Wires in three of a robot arm's joints need holding just above the drive board, so that no plug takes pull or twist. Please design the plate that holds them. It lies on three M3 standoffs, 21 mm from the joint's axis at 0°, 120° and 240°, 20 mm over the board. Slit rubber grips hold the wires: one for a 9 mm hole on the axis, and one each for 7 mm holes 10 mm out at +50° and -50°. Depending on the joint, the grips sit in the middle or in both side places; in the second case the wires also pass back through the middle, where they turn with the joint in a slit bush for the 9 mm hole. Signal plugs of up to 7.3 x 3.9 mm and angled power plugs of 6.8 x 5.5 mm must be threaded through with their wires attached. The board's plugs stand 21 mm out, between 27° and 73° on both sides of 0°, and must stay reachable. Expect a tug of 20 N. Three a year.

A triangle suits three standoffs. Its corners have a 7 mm radius centred on the screw holes, so each M3 screw has metal all round. Its sides pass 17.5 mm from the axis, and the centres of the board's plugs stand at or outside them.

The 7 mm side holes are too small for the plugs. So each plug goes through the 9 mm middle hole, whose width exceeds the plugs' diagonals of 8.3 and 8.7 mm. Its wire then slips aside through a 3 mm slot into the side hole, and the grip is pressed in last. All three joints can use the same plate this way.

It is 5052-H32, 2 mm thick, which is ample for a 20 N tug between standoffs 36 mm apart. The laser cuts the outline, holes and slots together. Cut edges would chafe the insulation, so the plates are tumbled afterwards.

The model, in OpenSCAD:

```openscad
// Anchor plate. Its three sides leave the plugs free. They pass its middle hole one at a time, and their leads slip aside through the slots.

$fn = 96;

CLEAR_3 = 3.4;  // ISO 273 medium
POST_R = 21;
PLUG_TURN = 50;

// a plate over the boards of J3, J5 and J7, with holes for grips
thick = 2;
corner = 7;
centre = 9;
side = 7;
side_r = 10;
slot = 3;

// Places on a bolt circle.
module bolt_circle(r, count, start = 0) {
    for (k = [0 : count - 1])
        rotate(start + 360 * k / count) translate([r, 0]) children();
}

// In the middle, over the inlet and over the outlet.
module anchor_holes() {
    circle(d = centre);
    for (turn = [PLUG_TURN, -PLUG_TURN])
        rotate(turn) translate([side_r, 0]) circle(d = side);
}

module slots() {
    for (turn = [PLUG_TURN, -PLUG_TURN])
        rotate(turn) translate([0, -slot / 2]) square([side_r, slot]);
}

module outline() {
    hull() bolt_circle(POST_R, 3) circle(r = corner);
}

linear_extrude(height = thick)
    difference() {
        outline();
        slots();
        bolt_circle(POST_R, 3) circle(d = CLEAR_3);
        anchor_holes();
    }
```
